- One link of an endless robot track; 224,000 a year, and a cheap everyday spare.
- Datum: the leading hinge pin, at the middle plane of the wheels. x runs to the next pin, y toward the floor side, z outboard.
- Hinges: 1 mm steel pins, 7.9 mm apart, pushed in from outboard and gripped by one link only, at a knurl under the pin's head, 1.15 mm across and 2.2 mm long. Neighbours fold 18° round the wheels.
- Free wheels: pairs of discs, 47 mm across, at z = ±8.5 to ±10.5. They roll on the link 1.4 mm inside the pin line and must be kept from slipping off sideways.
- Sprocket: toothed discs at z = ±14 to ±16, 20 teeth. Their round seats, 1.55 mm in radius, push on the leading hinge. Teeth reach 2.15 mm outside the pins' circle and must stay off the floor.
- A fixed plate stands at z = −26.5.
- Load: 13.5 N pull, 15 N from a wheel.

At this number a moulded nylon link costs little, and it runs dry on steel pins. The mould parts in the plane of the two pins, and one slide forms both bores.

Five leading knuckles mesh with four trailing ones, 0.25 mm apart, all of 1.4 mm radius. The leading bore is 1.05 mm, close on the pin and 0.1 mm tight on its knurl, which holds it; the trailing one is 1.2 mm, so it turns freely. The plate is cut away beside the leading knuckles at z = −17 to −13.3 and 13.3 to 17, where the teeth push on bare knuckle.

Two horns, 4.6 mm high, run between the wheel discs with 0.6 mm to spare at each side. They are cored from the tread side, with side walls of 1.0 to 1.2 mm and a solid tip, which limits sink marks.

The tread bar rises 3.9 mm above the pins and keeps the teeth off the floor. Ribs stiffen the thin plate, and a tab extends the outer edge to z = 26.

The model, in CadQuery:

```python
"""Track link."""

import cadquery as cq

PITCH = 7.9
KNUCKLE_R, KNUCKLE_GAP = 1.4, 0.25
TREAD_H, TREAD_TOP, TREAD_FOOT = 3.9, (-0.6, 1.4), 2.5
TRACK_IN, TRACK_OUT = -17, 26
LEAD_KNUCKLES = [(TRACK_IN, -12.4), (-7.7, -3), (3, 7.7), (12.4, 17.6), (22, 24.4)]
TRAIL_KNUCKLES = [(a[1] + KNUCKLE_GAP, b[0] - KNUCKLE_GAP) for a, b in zip(LEAD_KNUCKLES, LEAD_KNUCKLES[1:])]
WEB_IN, WINDOW = -13.3, (13.3, 17)
TAB = (1.9, 6.1)
RIB_W, RIB_H, RIB_SPLAY = 0.8, 1.1, 0.7
TREAD_NOTCHES, CLEAT, CLEAT_SIZE = (-3, 7.7), (4.2, 10.6), (1.2, 2.4, 4.6)
HORN_Z, HORN_H, HORN_FOOT, HORN_TIP = 5.6, 4.6, (4.4, 4.6), (1.6, 2)
HORN_CORE_H, HORN_CORE, HORN_CORE_TIP = 3.4, (2.6, 2.8), (1.1, 1.4)
LEAD_BORE = 1.05
TRAIL_BORE = 1.2
TRAIL_BORE_X = PITCH - 0.06  # the play lies on the side that isn't pulled, so that the loop has under half a link of slack


def knuckle_room(z0, z1):
    r = KNUCKLE_R + KNUCKLE_GAP
    return (
        cq.Workplane("XY", origin=(0, 0, z0))
        .moveTo(r, -r - 1)
        .lineTo(r, 0)
        .tangentArcPoint((0, r), relative=False)
        .lineTo(-r - 1, r)
        .lineTo(-r - 1, -r - 1)
        .close()
        .extrude(z1 - z0)
    )


def block(x0, x1, y0, y1, z0, z1):
    return cq.Workplane("XY").box(x1 - x0, y1 - y0, z1 - z0, centered=False).translate((x0, y0, z0))


def cylinder(x, r, z0, z1):
    return cq.Workplane("XY", origin=(x, 0, z0)).circle(r).extrude(z1 - z0)


def horn(z, y, height, foot, tip):
    return (
        cq.Workplane("ZX", origin=(PITCH / 2, y, z))
        .rect(foot[1], foot[0])
        .workplane(offset=-height)
        .rect(tip[1], tip[0])
        .loft()
    )


near, far = KNUCKLE_R + KNUCKLE_GAP, PITCH - KNUCKLE_R - KNUCKLE_GAP  # the plate lies between the neighbours' knuckles
last, pin_end = LEAD_KNUCKLES[-1]

# tread bar
link = (
    cq.Workplane("XY", origin=(0, 0, TRACK_IN))
    .polyline([(-KNUCKLE_R, 0), (TREAD_FOOT, 0), (TREAD_TOP[1], TREAD_H), (TREAD_TOP[0], TREAD_H)])
    .close()
    .extrude(pin_end - TRACK_IN)
)

# its ends fall to the knuckles, and it is notched twice
outline = (
    cq.Sketch()
    .polygon([
        (TRACK_IN, 0),
        (pin_end, 0),
        (pin_end, KNUCKLE_R),
        (pin_end - 1.2, TREAD_H - 0.9),
        (pin_end - 4, TREAD_H),
        (TRACK_IN + 2, TREAD_H),
        (TRACK_IN, KNUCKLE_R),
        (TRACK_IN, 0),
    ])
    .push([(z, TREAD_H) for z in TREAD_NOTCHES])
    .trapezoid(1.6, 1, 60, angle=180, mode="s")
    .reset()
)
link = link.intersect(cq.Workplane("ZY").placeSketch(outline).extrude(PITCH, both=True))

for z0, z1 in ((TRACK_IN, WEB_IN), WINDOW):  # the teeth of the two discs bear on the bare knuckles here
    link = link.cut(block(KNUCKLE_R, KNUCKLE_R + PITCH, -TREAD_H, TREAD_H, z0, z1))

# plate, tab and the necks of the knuckles
for x0, x1, z0, z1 in (
    (0, far, WEB_IN, WINDOW[0]),
    (0, far, WINDOW[1], last),
    (0, TAB[1], last, pin_end),
    (*TAB, pin_end, TRACK_OUT),
    *[(far, PITCH, *k) for k in TRAIL_KNUCKLES],
):
    link = link.union(block(x0, x1, -KNUCKLE_R, 0, z0, z1))

for x, knuckles in ((0, LEAD_KNUCKLES), (PITCH, TRAIL_KNUCKLES)):
    for z0, z1 in knuckles:
        link = link.union(cylinder(x, KNUCKLE_R, z0, z1))

# ribs, from the tread bar to each trailing knuckle, and round the tab
for z0, z1 in TRAIL_KNUCKLES:
    for z, s in ((z0, 1), (z1, -1)):
        rib = (
            cq.Workplane("ZX")
            .polyline([
                (z - s * RIB_SPLAY, near),
                (z + s * (RIB_W - RIB_SPLAY), near),
                (z + s * RIB_W, far),
                (z + s * RIB_W, PITCH - RIB_W),
                (z, PITCH - RIB_W),
                (z, far),
            ])
            .close()
            .extrude(RIB_H)
        )
        link = link.union(rib)
link = link.union(block(*TAB, 0, RIB_H, TRACK_OUT - RIB_W, TRACK_OUT))
for z0, z1 in LEAD_KNUCKLES[1:3]:
    link = link.union(block(far - RIB_W, far, 0, RIB_H, z0 - KNUCKLE_GAP, z1 + KNUCKLE_GAP))

link = link.union(
    cq.Workplane("XY").box(*CLEAT_SIZE, centered=(True, False, True)).translate((CLEAT[0], 0, CLEAT[1]))
)

for s in (-1, 1):  # guide horns, cored from the tread side
    link = link.union(horn(s * HORN_Z, -KNUCKLE_R, HORN_H, HORN_FOOT, HORN_TIP))
    link = link.cut(horn(s * HORN_Z, 0, HORN_CORE_H, HORN_CORE, HORN_CORE_TIP))

for z0, z1 in TRAIL_KNUCKLES:  # room for the neighbour's knuckles
    link = link.cut(knuckle_room(z0 - KNUCKLE_GAP, z1 + KNUCKLE_GAP))

for x, bore, end in ((0, LEAD_BORE, pin_end), (TRAIL_BORE_X, TRAIL_BORE, last)):
    link = link.cut(cylinder(x, bore / 2, TRACK_IN, end))

result = link
```
